- Closes the outside of a prosthetic hand's wrist joint and keeps its pivot pin from sliding inward to the arm.
- Datum: outer face of the palm's ear, a disc about 16 mm across. Heights run outward from it.
- A hub on the ear is 8.8 mm in diameter and 1.8 mm high, its edge chamfered by 0.3 mm.
- The pin comes through the hub with two sprung prongs. Their barbs measure 5.8 mm across and can close to 5.2 mm. The barb shoulders lie at 4.3 mm and the pin ends at 5.2 mm; below the shoulders the prongs are 4.2 mm across.
- Knocks come from the side, and must not reach the prongs. Sleeves slide over it.
- Room: 18 mm in diameter, 6 mm high.
- Pushed on by hand; 80 a year.

The prongs are thin, so the cap must take its knocks on the hub and use the barbs only to stay on. A socket 9.1 mm in diameter fits over the hub with 0.15 mm a side.

Above the socket a cone narrows to a 5.2 mm throat and guides the barbs in as the cap is pushed on. The throat is 0.7 mm long and ends in a ledge at 3.9 mm. The barbs open behind it with 0.4 mm of play, in a recess 8.6 mm wide that leaves them within reach from outside.

The cap is 16.4 mm across, to cover the ear, and 5.5 mm thick. A 2.4 mm round on the outer edge lets sleeves slide over. The pin ends at 5.2 mm, so its prongs end 0.3 mm below the cap's outer face. From a cap 4.6 mm thick they would stand 0.6 mm out, where a knock from the side reaches them and a sleeve can catch. Even lifted by its 0.4 mm of play, the cap stays within the 6 mm of room. It is printed solid in PLA, flat with the recess up, in fine layers that give a clean cone and ledge.

The part in FreeCAD (millimetres):

```python
"""Wrist cap. Stands on the face that bears on the palm's ear. It sits on the ear's hub, and the pin's barbs only keep it there."""

import FreeCAD as App
import Part
from FreeCAD import Vector

PLAY = 0.2  # a side, between printed faces that slide or turn
LEAD_IN, KEY_LEAD = 0.4, 0.3  # chamfers on the cap's lower edge and on the socket's mouth
WRIST_PIN_D = 5.8
BARB_LENGTH = 0.9
END_PLAY = 0.4  # behind the barbs, with the cap on the ear and the pin fully out
WRIST_PIN_LENGTH = 14.6
WRIST_BARB = 0.3
WRIST_THROAT = WRIST_PIN_D - 2 * WRIST_BARB  # the cap's bore, which the barbs snap through
PALM_ROWS = [
    (9, 0, -31, 31, 14, 30.9, 3.2),
    (19, 0, -31.3, 31.1, 13, 30.7, 3.1),
    (29, 1, -32.8, 32.2, 11, 30.6, 2.9),
    (39, 3, -33.3, 32.6, 9, 30.5, 2.8),
    (48, 6, -32.9, 32.3, 8.5, 29.7, 2.8),
    (57, 9, -32, 31.3, 7.5, 26, 2.8),
    (65, 11, -30.1, 29.1, 7, 20.5, 2.8),
    (73, 12, -28.1, 27.4, 8, 15.5, 3.2),
    (80, 12, -27.8, 27.2, 9, 13.2, 4),
    (87, 12, -27.8, 27.2, 9, 12.6, 4),
]
PALM_HALF = PALM_ROWS[0][3]
EAR = 5
HUB_D = 8.8
HUB_HIGH = 1.8
CUFF_EAR = 4.2
CUFF_HALF = PALM_HALF - EAR - PLAY - CUFF_EAR  # inside, at the ears
CAP_D, CAP_ROUND, CAP_RECESS = 16.4, 2.4, 8.6
CAP_THICK = 5.5  # the pin's prongs end 0.3 below the outer face
CAP_LEDGE, CAP_PLAY = 0.7, 0.15  # length of the bore that the barbs catch behind; a side, on the palm's hub

shoulder = CUFF_HALF + WRIST_PIN_LENGTH - BARB_LENGTH
floor = shoulder - PALM_HALF - END_PLAY  # of the recess; with the cap on the ear, all the end play lies under the barbs
socket, throat = HUB_D / 2 + CAP_PLAY, WRIST_THROAT / 2

cap = Part.makeCylinder(CAP_D / 2, CAP_THICK)
cap = cap.makeFillet(CAP_ROUND, [e for e in cap.Edges if e.CenterOfMass.z > CAP_THICK - 0.01])
cap = cap.makeChamfer(LEAD_IN, [e for e in cap.Edges if e.CenterOfMass.z < 0.01])
cap = cap.cut(Part.makeCylinder(CAP_RECESS / 2, CAP_THICK - floor, Vector(0, 0, floor)))

# the socket's cone leads the barbs in
points = [(0, 0), (socket + KEY_LEAD, 0), (socket, KEY_LEAD), (socket, HUB_HIGH - PLAY), (throat, floor - CAP_LEDGE), (throat, floor), (0, floor), (0, 0)]
profile = Part.Face(Part.makePolygon([Vector(x, 0, z) for x, z in points]))
cap = cap.cut(profile.revolve(Vector(0, 0, 0), Vector(0, 0, 1), 360))

result = cap
Part.show(result)
```
